A water pipe, 88.9 x 3 mm, rises through a stainless bridge and carries a monitor on top. The jet's recoil tries to lean the pipe over. It is welded into the bridge's 6.35 mm top plate, and needs a second hold just below. Design that piece. Heights are from the top plate's upper face.

1. The jet pushes level with 3.2 kN, 231 mm up, in any direction.
2. The piece lies with its upper face 28.7 mm down.
3. Two upright ribs run across the bridge on either side of the pipe, 163.3 mm apart inside and 55 mm deep below the top plate. They are straight for at least 340 mm.
4. Pipe, ribs and top plate are 304, welded together.
5. Hose water and road dirt. 40 a year.

Two plates 28.6 mm apart, middle to middle, hold the pipe as a pair of forces. About the top plate, the lower one takes 3.2 x 234 / 28.6 = 26 kN in its own plane.

A flat plate does that well. At 6.35 mm, the pipe presses on it with 26,000 / (88.9 x 6.35) = 46 MPa. It fills the 163.3 between the ribs, so both long edges can be welded to them. With 300 mm of edge on each rib, a push along the ribs puts only 13,000 / (300 x 6.35) = 7 MPa of shear into each. A push square to them is harder: each rib takes 13 kN, 25.5 mm below the top plate's underside, and bends with at most 13,000 x 25.5 / (300 x 6.35² / 6) = 164 MPa. 304 yields at about 205 MPa, so the ribs hold, provided that they are welded to the top plate through their full thickness. The length also stays within the ribs' straight part.

The bore is 90. One of 89.3 would leave 0.2 mm a side round a pipe of exactly 88.9. That is too tight: stock pipe may be 0.7 mm over or under, and at 89.6 it would not go in. At 90 the gap is at most 0.9 mm a side, which the weld can bridge. The pipe also passes the top plate and enters the flange above it, both bored 89.3, so their designers are asked for 90 too. It is laser-cut 304 like its neighbours, with 3 mm corners, and passivated after welding.

The part in FreeCAD (millimetres):

```python
"""Bridge diaphragm. Its underside is at z = 0, 35 mm below the top plate's upper face; x runs along the ribs."""

import FreeCAD as App
import Part
from FreeCAD import Vector

T_HULL = 6.35

REAR_D = 88.9
HOOP_HALF = 90
RIB_Y = HOOP_HALF - T_HULL - 2
DIAPHRAGM_W = 300


def drill(shape, places, d, depth=24, above=1):
    for p in places:
        shape = shape.cut(Part.makeCylinder(d / 2, depth + above, p - Vector(0, 0, depth)))
    return shape


def make_bridge_diaphragm():
    p = Part.makeBox(DIAPHRAGM_W, 2 * RIB_Y, T_HULL, Vector(-DIAPHRAGM_W / 2, -RIB_Y, 0))
    p = p.makeFillet(3, [e for e in p.Edges if abs(e.CenterOfMass.z - T_HULL / 2) < 1e-6])
    return drill(p, [Vector(0, 0, T_HULL)], REAR_D + 1.1)  # stock pipe may be 0.7 over


result = make_bridge_diaphragm()
Part.show(result)
```
